Inside the dry upper case of an optical water meter, a small lamp and a lens must share one axis and send a 6 mm beam down through a 1.5 mm sheet deck with a 10.2 mm hole. The lamp's base is 8 mm across and 21 mm long; its filament is level with the base's front edge and its glass reaches 5 mm further. The lens is 8 mm across and 3 mm thick, and the filament belongs 12 mm behind its domed face. A filter wheel turns 7 mm below the deck's underside. The lamp must be adjustable and replaceable; four mounts are needed a year.

Lamp and lens have to line up, so one 8.1 mm bore takes both. I turn the sleeve from 6061 bar, which also carries the lamp's heat into the deck, and anodise it.

The lens rests on a shoulder 2 mm above the deck, and optical cement at its rim keeps it there when the meter is tipped. Its dome ends at 5 mm, so the lamp's front edge belongs at 17 mm. The sleeve is 30 mm tall: it grips 13 mm of the base and leaves 8 mm to pull on. An M3 set screw at 24 mm holds the lamp once it is focused.

Below the shoulder the bore narrows to 6 mm and sets the beam's width. An M10 × 0.75 stud, 7 mm long, passes the deck and takes a 5 mm nut. It ends 1.5 mm above the filter wheel. A relief 1.5 mm wide behind the thread lets the 16 mm body sit flat on the deck.

The model, in OpenSCAD:

```openscad
// Lamp sleeve.

$fn = 96;
eps = 0.1;

SLEEVE_D = 16;
SLEEVE_L = 30;
SLEEVE_THREAD = 10;
SLEEVE_STUD = 7;
SLEEVE_BORE = 6;
LAMP_D = 8;
LAMP_SCREW_Z = 24;
LENS_SEAT = 2;

SLEEVE_RELIEF = 8.8;
SLEEVE_RELIEF_W = 1.5;
LAMP_BORE = LAMP_D + 0.1;

SLEEVE_OUTSIDE = [
    [SLEEVE_THREAD / 2 - 0.6, -SLEEVE_STUD],
    [SLEEVE_THREAD / 2, 0.6 - SLEEVE_STUD],
    [SLEEVE_THREAD / 2, -SLEEVE_RELIEF_W],
    [SLEEVE_RELIEF / 2, -SLEEVE_RELIEF_W],
    [SLEEVE_RELIEF / 2, 0],
    [SLEEVE_D / 2, 0],
    [SLEEVE_D / 2, SLEEVE_L - 0.5],
    [SLEEVE_D / 2 - 0.5, SLEEVE_L]
];

module sleeve() {
    difference() {
        rotate_extrude()
            polygon(concat(
                [[SLEEVE_BORE / 2, -SLEEVE_STUD]],
                SLEEVE_OUTSIDE,
                [
                    [LAMP_BORE / 2, SLEEVE_L],
                    [LAMP_BORE / 2, LENS_SEAT],
                    [SLEEVE_BORE / 2, LENS_SEAT]
                ]
            ));
        translate([0, 0, LAMP_SCREW_Z])
            rotate([0, 90, 0])
                cylinder(d = 3, h = SLEEVE_D / 2 + eps);
    }
}

sleeve();
```
